The robot's chest needs a front cover that comes off first when someone works on battery or computers.

Heights are over the waist's pitch axis, depths from the front of the equipment tray. The opening between the side covers is 125 mm wide at height 20, 283 at 190 and 287 at the top. There the collar's edge lies 19.5 mm behind the tray's front. The widths run to sharp corners; those at the bottom are rounded by a radius of 22 mm, and those at 190 by 150. In the middle the covers' surface, which yours must continue, stands 52 mm out at height 63, 55 at 141, 48 at 277 and 35 at 336, and then rounds over to a flat top at 358. Toward the sides it falls back, to 22 mm out at the opening's edges at height 277.

The tray has M3 threads 110 mm to each side at height 308 and 113 mm at 246. The side covers offer tabs behind the surface, 44 mm to each side at height 34, with their faces 43.5 mm out and pilot holes for 2.9 mm screws. Computers fill 38 mm of depth from 124 to 240, up to 109 mm to each side. A lidar dome, 50 mm across and 60 deep, looks out at 278. Cooling air needs 1,500 mm² low down. 40 a year, painted.

This is a doubly curved shell in a run of 40 a year, which rules out a mould. Sintered PA12 gives the shape without tools and takes paint well.

The plate is cut from the same surface as the covers beside it, with a seam of 0.5 mm, so the curves run on. The wall is 2.5 mm and clears the computers. At the top it turns back over the edge of the chest to meet the collar.

The tray's threads lie deep behind the surface. So four posts, 11 mm thick, reach back to the tray, and the screws sit at the bottom of wells with 4 mm of plastic under their heads. Short M3 screws then do, and the shell rests firmly on the tray. Two more screws hold the lower edge to the tabs.

The lidar gets a hole of 53 mm, 1.5 mm clear all round. Four slots of 84 x 6 mm let in air through nearly 2,000 mm².

CAD program (CadQuery, mm):

```python
"""Breastplate. The origin is in the middle, at the height of the waist's pitch axis and 63 mm behind the front of the equipment tray; y points forward and z up."""

import math
import cadquery as cq

SIDES = {-1: "left", 1: "right"}
HEAD = {2.9: 5.5, 3: 5.5}  # ISO 4762, class 12.9, set in threadlocker; 2.9 is the screw for plastics
CLEARANCE = {2.9: 3.4, 3: 3.4}
WALL = 2.5
TRAY = 3
FRAME_FRONT = 60
FRONT_TRAY = FRAME_FRONT + TRAY
LIDAR_Z, LIDAR_DOME = 278, 25
TORSO_ROWS = [(-58, -116, 116, -164, 102, 4), (0, -130, 130, -171, 110, 4), (63, -150, 150, -170, 115, 4), (141, -163, 163, -168, 118, 4),
              (200, -167, 167, -167, 118, 4), (277, -164, 164, -162, 111, 4), (358, -153, 153, -148, 98, 4)]
TORSO_EDGE = 22
BREASTPLATE = [(62, 20, 22), (100, 100, 150), (141, 190, 150), (143, 370, 0)]
PANEL_Y = 44
PANEL_SCREWS = [(s * x, z) for s in SIDES for x, z in ((110, 308), (113, 246))]
PANEL_SEAT = FRONT_TRAY + 4
HEM_SCREWS = [(s * 44, 34) for s in SIDES]
HEM_SEAT = 109.5


def section(z, x0, x1, y0, y1, n):
    """The outline across Z at z. n: 2 an ellipse, 3 full, 6 nearly square."""
    x, half, mid, edges = (x0 + x1) / 2, (x1 - x0) / 2, (y0 + y1) / 2, []
    for high in (y1 - mid, y0 - mid):
        turns = [k * math.pi / 400 for k in range(401)]
        rise = [abs(math.sin(t)) ** (2 / n) if 0 < k < 400 else 0 for k, t in enumerate(turns)]
        fine = [(x + half * math.copysign(abs(math.cos(t)) ** (2 / n), math.cos(t)), mid + high * r, z) for t, r in zip(turns, rise)]
        run = [0]
        for a, b in zip(fine, fine[1:]):
            run.append(run[-1] + math.dist(a, b))
        between = []
        for k in range(1, 12):
            s = run[-1] * k / 12
            i = sum(r <= s for r in run) - 1
            a, b = cq.Vector(fine[i]), cq.Vector(fine[i + 1])
            between.append(a + (b - a) * ((s - run[i]) / (run[i + 1] - run[i])))
        ways = [cq.Vector(0, math.copysign(run[-1] / 12, way * high), 0) for way in (1, -1)]
        edges.append(cq.Edge.makeSpline([cq.Vector(fine[0]), *between, cq.Vector(fine[-1])], tangents=ways, parameters=list(range(13)), scale=False))
    return cq.Wire.assembleEdges(edges)


def crowned(last, depth):
    """Rows that close the top, flat with an edge of that radius."""
    z, x0, x1, y0, y1, n = last
    rows = []
    for f in (1, 0.99, 0.97, 0.93, 0.87, 0.8, 0.7, 0.6, 0.5, 0.4, 0.3, 0.2, 0.12):
        d = (1 - f) * depth
        rows.append((z - depth * (1 - math.sqrt(1 - f * f)), x0 + d, x1 - d, y0 + d, y1 - d, n))
    return rows


def even(rows):
    """Rows at even steps, on curves that pass through the given ones and never overshoot them."""
    steps = [math.hypot(b[0] - a[0], max(abs(v - u) for u, v in zip(a[1:5], b[1:5]))) for a, b in zip(rows, rows[1:])]
    rates = [[(v - u) / h for u, v in zip(a, b)] for a, b, h in zip(rows, rows[1:], steps)]
    slopes = [rates[0], *([2 * p * q / (p + q) if p * q > 0 else 0 for p, q in zip(a, b)] for a, b in zip(rates, rates[1:])), rates[-1]]
    out, count = [], min(max(round(sum(steps) / 12), 10), 40)
    for i in range(count):
        s, k = i * sum(steps) / (count - 1), 0
        while k < len(steps) - 1 and s > steps[k]:
            s, k = s - steps[k], k + 1
        t, h = s / steps[k], steps[k]
        out.append([(1 + 2 * t) * (1 - t) ** 2 * a + t * (1 - t) ** 2 * h * p + t * t * (3 - 2 * t) * b + t * t * (t - 1) * h * q for a, b, p, q in zip(rows[k], rows[k + 1], slopes[k], slopes[k + 1])])
    return out


def torso_skin(wall=0.0):
    """A smooth upright solid through the torso's rows (z, x0, x1, y0, y1, n). With wall: the room inside it, which runs out at the open end."""
    rows = TORSO_ROWS
    if wall:
        near = [(rows[max(k - 1, 0)], rows[min(k + 1, len(rows) - 1)]) for k in range(len(rows))]
        rows = [(r[0], *(r[i] + wall * math.hypot(1, (b[i] - a[i]) / (b[0] - a[0])) * (1 if i % 2 else -1) for i in range(1, 5)), r[5]) for r, (a, b) in zip(rows, near)]
        rows = [(rows[0][0] - 1, *rows[0][1:]), *rows[1:-1], (rows[-1][0] - wall, *rows[-1][1:])]
    rows = rows[:-1] + crowned(rows[-1], TORSO_EDGE - wall)
    return cq.Workplane(obj=cq.Solid.makeLoft([section(*r) for r in even(rows)]))


def front(y):
    """A workplane across Y, with x to the right and z up; a negative extrusion goes forward."""
    return cq.Workplane("XZ", origin=(0, y, 0))


def panel_outline():
    """The breastplate's outline, with its corners rounded."""
    corners = [(-x, z, r) for x, z, r in reversed(BREASTPLATE)] + BREASTPLATE
    points = [cq.Vector(x, z) for x, z, r in corners]
    path = front(PANEL_Y).moveTo(points[0].x, points[0].y)
    for before, p, after, corner in zip(points, points[1:], points[2:], corners[1:]):
        r = corner[2]
        a, b = (before - p).normalized(), (after - p).normalized()
        half = a.getAngle(b) / 2
        start, end = p + a * (r / math.tan(half)), p + b * (r / math.tan(half))
        middle = p + (a + b).normalized() * (r / math.sin(half) - r)
        path = path.lineTo(start.x, start.y).threePointArc((middle.x, middle.y), (end.x, end.y))
    return path.lineTo(points[-1].x, points[-1].y).close()


def cylinders(points, d, y0, y1):
    return front(y0).pushPoints(points).circle(d / 2).extrude(y0 - y1)


def clearance(body, points, d, seat, grip, sunk):
    """Clearance holes, counterbored so far above the heads' seats."""
    body = body.cut(cylinders(points, CLEARANCE[d], seat - grip, seat))
    return body.cut(cylinders(points, HEAD[d] + 0.6, seat, seat + sunk))


room = (
    torso_skin(WALL)
    .cut(cylinders(PANEL_SCREWS, 11, PANEL_SEAT - 4, PANEL_SEAT + 90))
    .cut(cylinders(HEM_SCREWS, 11, HEM_SEAT - 3, HEM_SEAT + 10))
)

# air inlets
inlets = front(FRONT_TRAY).center(0, 62).rarray(1, 13, 1, 4).slot2D(84, 6).extrude(-90)

plate = (
    torso_skin()
    .intersect(panel_outline().extrude(PANEL_Y - 300))
    .cut(room)
    .cut(cylinders([(0, LIDAR_Z)], 2 * (LIDAR_DOME + 1.5), FRONT_TRAY, 200))
    .cut(inlets)
)
plate = clearance(plate, PANEL_SCREWS, 3, PANEL_SEAT, 4, 90)
plate = clearance(plate, HEM_SCREWS, 2.9, HEM_SEAT, 3, 10)

result = plate
```
